A cast aluminium hood covers the waist motor of a welding robot, and its flat roof has an opening, 80 × 68 mm, for steering the leads under the cable glands. This lid closes it. Taking the opening's centre as datum, the roof offers M3 threads at x = ±15 and ±45, y = ±42 mm, in a 4.5 mm wall; the flat area ends at x = 59 and y = ±54 mm, and two cable glands, 42 mm across, stand at (-77, ±24) mm. No load acts on the lid beyond a hand leaning on it, welding fume and dust must stay out, and the yearly need is 150.

This is a plain cover, so a flat laser-cut sheet is enough. I use 2 mm aluminium 5052: it matches the hood's metal and does not rust where paint chips around the screws.

The lid measures 108 × 98 mm with 8 mm corners. That laps the opening by 14 mm in one direction and 15 mm in the other, leaving a continuous band for a bead of sealant, and keeps the edge 5 mm inside the roof's flat area and 2 mm clear of the glands.

Eight 3.4 mm holes follow the roof's threads. At 30 mm spacing along the long sides the thin sheet stays down on its bead. The holes sit 7 mm from the long edges and 9 mm from the short ones. After cutting it is only deburred and painted.

CAD program (FreeCAD, mm):

```python
"""Hood lid."""

import FreeCAD as App
import Part
from FreeCAD import Vector

CLEAR = {3: 3.4, 4: 4.5, 5: 5.5, 6: 6.6, 8: 9, 10: 11, 12: 13.5, 16: 18}
SHEET = 2

HOOD_LID = (108, 98, 8)
HOOD_LID_SCREWS = [(x, y) for x in (-45, -15, 15, 45) for y in (-42, 42)]

width, height, radius = HOOD_LID
piece = Part.makeBox(width, height, SHEET, Vector(-width / 2, -height / 2, 0))
corners = [e for e in piece.Edges if e.BoundBox.ZLength > SHEET / 2]
piece = piece.makeFillet(radius, corners)

holes = [Part.makeCylinder(CLEAR[3] / 2, SHEET, Vector(x, y, 0)) for x, y in HOOD_LID_SCREWS]
result = piece.cut(Part.makeCompound(holes))
Part.show(result)
```
